This plate closes a toy's gearbox and carries its motor. Datum: the crank's axis at x = z = 0; the motor's front face at y = 0, gears toward +y; in mm.

- Motor at (−26.3, −23.8): 20.1 across, 15.1 over flats facing ±x, 25 long, nose 6.1 × 1.6. A clamp behind it takes ST2.2 screws 10.4 either side.
- Crank: 7 mm journal, which ends at y = 1.8 with a 0.3 chamfer, up to 150 mN m; a washer turns at y = 2.7.
- Gears on 2 mm pins, which start at y = 0.9 and are gripped at their far ends: (−16.9, −20.3), (−7.1, −22.1), (0, −15), with wheels starting at y = 3.1, 6.3 and 9.5.
- Case: edge at y = 1.6, outline (17, 16), (−17, 16), (−42, −19), (−42, −36), (13, −36), (17, −21), corners R4, wall 1.6; ST2.2 screws at (13.3, 12.3), (−14.6, 12.3), (10.1, −32.3), (−38.3, −32.3).

100,000 a year.

Shaft distances decide whether small gears run, so one moulding should place motor, crank and pins together. ABS holds its size well enough and takes thread-forming screws.

The plate is 1.6 mm thick. Behind it a pocket 16 mm deep holds the motor's can by its flats, so the motor cannot turn, and a 6.25 hole centres its nose. Two posts run back to 0.2 mm past the motor's end for the clamp's screws.

The crank's journal runs in a 7.2 bore. The journal ends 1.8 mm into it, and the 0.3 lead-ins on bore and journal leave 1.2 mm that bears. A 10 mm collar carries the bore on to 2.4 mm; it adds nothing to the bearing, but gives the washer a face to stop on.

Round each gear pin a boss reaches to 0.2 mm from its wheel, so the gears keep their places without spacers. Where a boss would foul the neighbouring wheel, only its far half goes on. A rim 1.5 mm high fits inside the case's wall and lines the two up before the screws go in.

CAD program (build123d, mm):

```python
"""Gearbox plate. Here the crank's axis lies at x = 0, z = 61, and the motor's front face at y = 8.5."""

import math
from build123d import *

LEFT, RIGHT = -1, 1  # the sign of x, as seen from behind
SIDES = (LEFT, RIGHT)
RIB = 1.1
DRAFT = 0.6
PLAY = 0.2
SHAFT_PLAY = 0.15
CHAMFER = 0.3  # lead-in on pins, shafts and bores
PILOT = 1.8
SCREW_HOLE = 2.4
BOSS_D = 4.6
CRANK_Z = 61
CRANK_JOURNAL = (7, 10.3)
MODULE = 0.5
PINION_TEETH, WHEEL_TEETH, LAST_PINION_TEETH, OUTPUT_TEETH = 10, 30, 15, 45
TRAIN_WAYS = (-90, -135, 170, -160)  # from each shaft to the next, from the crank to the motor
WHEEL_Y, WHEEL_W, WHEEL_STEP, PINION_W, LAST_PINION_W = 11.6, 2.5, 3.2, 3.5, 4.4
GEAR_PIN_Y = 9.4
GEAR_PIN_D = 2
CLIP = (2.3, 6, 0.6)
CLIP_Y = 10.6
MOTOR_D = 20.1
MOTOR_FLATS = 15.1
MOTOR_L = 25
MOTOR_BOSS = (6.1, 1.6)
GEARBOX = ((17, 77), (-17, 77), (-42, 42), (-42, 25), (13, 25), (17, 40))
GEARBOX_Y = 8.5
GEARBOX_WALL = 1.6
GEARBOX_R = 4
GEARBOX_SCREWS = ((13.3, 73.3), (-14.6, 73.3), (10.1, 28.7), (-38.3, 28.7))
POCKET_L = 16
CLAMP_X = 10.4
THRUST_D = 10  # collar round the crank's bearing, which stops the washer


def polar(radius, degrees):
    return radius * math.cos(math.radians(degrees)), radius * math.sin(math.radians(degrees))


def tan(degrees):
    return math.tan(math.radians(degrees))


def shaft_places():
    """(x, z) of the crank, the third, second and first gear, and the motor."""
    places = [(0, CRANK_Z)]
    for way, teeth in zip(TRAIN_WAYS, (OUTPUT_TEETH + LAST_PINION_TEETH, *[WHEEL_TEETH + PINION_TEETH] * 3)):
        dx, dz = polar(MODULE * teeth / 2, way)
        places.append((places[-1][0] + dx, places[-1][1] + dz))
    return places


GEARBOX_IN = GEARBOX_Y + GEARBOX_WALL
CLAMP_Y = GEARBOX_Y - MOTOR_L - PLAY
GEAR_SPANS = {3 - k: (WHEEL_Y + k * WHEEL_STEP, WHEEL_Y + k * WHEEL_STEP + WHEEL_W + width) for k, width in enumerate((PINION_W, PINION_W, LAST_PINION_W))}  # from and to what y, by shaft
WASHER_Y = CLIP_Y + CLIP[2]
SHAFTS = shaft_places()
MOTOR_AT = SHAFTS[-1]


def across(y):
    """The sketch plane at that y, with x to the right and z up; its normal points to the rear."""
    return Plane.XZ.offset(-y)


def rod(x, z, y0, y1, d, draft=0):
    """Diameter d at y0, growing by the draft toward y1."""
    plane, length = Plane((x, y0, z), (1, 0, 0), (0, y1 - y0, 0)), abs(y1 - y0)
    if draft:
        return Solid.make_cone(d / 2, d / 2 + length * tan(draft), length, plane)
    return Solid.make_cylinder(d / 2, length, plane)


def bore(x, z, y0, y1, d, draft=0):
    """A hole like that, with a lead-in at y0."""
    return rod(x, z, y0, y1, d, draft) + rod(x, z, y0, y0 + math.copysign(2 * CHAMFER, y1 - y0), d + 2 * CHAMFER, -45)


def pad(x, z, y0, y1, width, height, corner=0, draft=DRAFT, turn=0):
    """A rectangle of that size at y0, growing by the draft toward y1."""
    grow = abs(y1 - y0) * tan(draft)
    with BuildPart() as block:
        with BuildSketch(across(y1)):
            with Locations((x, z)):
                if corner:
                    RectangleRounded(width + 2 * grow, height + 2 * grow, corner + grow, turn)
                else:
                    Rectangle(width + 2 * grow, height + 2 * grow, turn)
        extrude(amount=y1 - y0, taper=draft)
    return block.solid()


def gearbox_outline(y, inset=0):
    with BuildSketch(across(y)) as outline:
        Polygon(*GEARBOX, align=None)
        fillet(outline.vertices(), GEARBOX_R)
        if inset:
            offset(amount=-inset)
    return outline.sketch


def motor_can(y, grow):
    with BuildSketch(across(y)) as can:
        with Locations(MOTOR_AT):
            Circle(MOTOR_D / 2 + grow)
            Rectangle(MOTOR_FLATS + 2 * grow, 2 * MOTOR_D, mode=Mode.INTERSECT)
    return can.sketch


def gear_stop(k):
    """A boss on the plate that reaches to a gear; where it passes the wheel before, only its far half goes on."""
    (x, z), top, low = SHAFTS[k], GEAR_SPANS[k][0] - PLAY, WHEEL_Y - PLAY
    dx, dz = polar(BOSS_D / 2, TRAIN_WAYS[k])
    stop = rod(x, z, top, GEARBOX_IN, BOSS_D, DRAFT)
    return stop - pad(x + dx, z + dz, low - CHAMFER, top, BOSS_D, 2 * BOSS_D, turn=TRAIN_WAYS[k]) if top > low else stop


(x, z), collar = MOTOR_AT, WASHER_Y - CHAMFER
with BuildPart() as plate:
    extrude(gearbox_outline(GEARBOX_IN, GEARBOX_WALL + 0.1), -1.5)  # rim that centres the case
    extrude(gearbox_outline(GEARBOX_IN, GEARBOX_WALL + 0.1 + RIB), -1.5, mode=Mode.SUBTRACT)
    add([rod(*at, GEARBOX_IN, GEARBOX_IN + 2, BOSS_D + 3) for at in GEARBOX_SCREWS], mode=Mode.SUBTRACT)
    extrude(gearbox_outline(GEARBOX_Y), -GEARBOX_WALL)
    extrude(motor_can(GEARBOX_Y, PLAY / 2 + GEARBOX_WALL), POCKET_L, taper=DRAFT)
    add([rod(x + s * CLAMP_X, z, CLAMP_Y, GEARBOX_Y, BOSS_D, DRAFT) for s in SIDES])
    extrude(motor_can(GEARBOX_Y - POCKET_L, PLAY / 2 + POCKET_L * tan(DRAFT)), -POCKET_L, taper=DRAFT, mode=Mode.SUBTRACT)
    add([gear_stop(k) for k in GEAR_SPANS] + [rod(*SHAFTS[0], GEARBOX_IN, collar, THRUST_D)])
    add([
        *(bore(*SHAFTS[k], start - PLAY, GEAR_PIN_Y - PLAY, GEAR_PIN_D + SHAFT_PLAY + 2 * (start - WHEEL_Y) * tan(DRAFT), -DRAFT * (start > WHEEL_Y)) for k, (start, _) in GEAR_SPANS.items()),
        *(rod(*at, GEARBOX_Y, GEARBOX_IN, SCREW_HOLE) for at in GEARBOX_SCREWS),
        bore(*SHAFTS[0], GEARBOX_Y, collar, CRANK_JOURNAL[0] + PLAY),
        bore(x, z, GEARBOX_Y, GEARBOX_IN, MOTOR_BOSS[0] + SHAFT_PLAY),
        *(bore(x + s * CLAMP_X, z, CLAMP_Y, CLAMP_Y + 9, PILOT, -DRAFT) for s in SIDES),
        *(rod(x + s * CLAMP_X, z, CLAMP_Y + 11, GEARBOX_IN + 2, PILOT + 0.3, DRAFT) for s in SIDES),
    ], mode=Mode.SUBTRACT)

result = plate.part
```
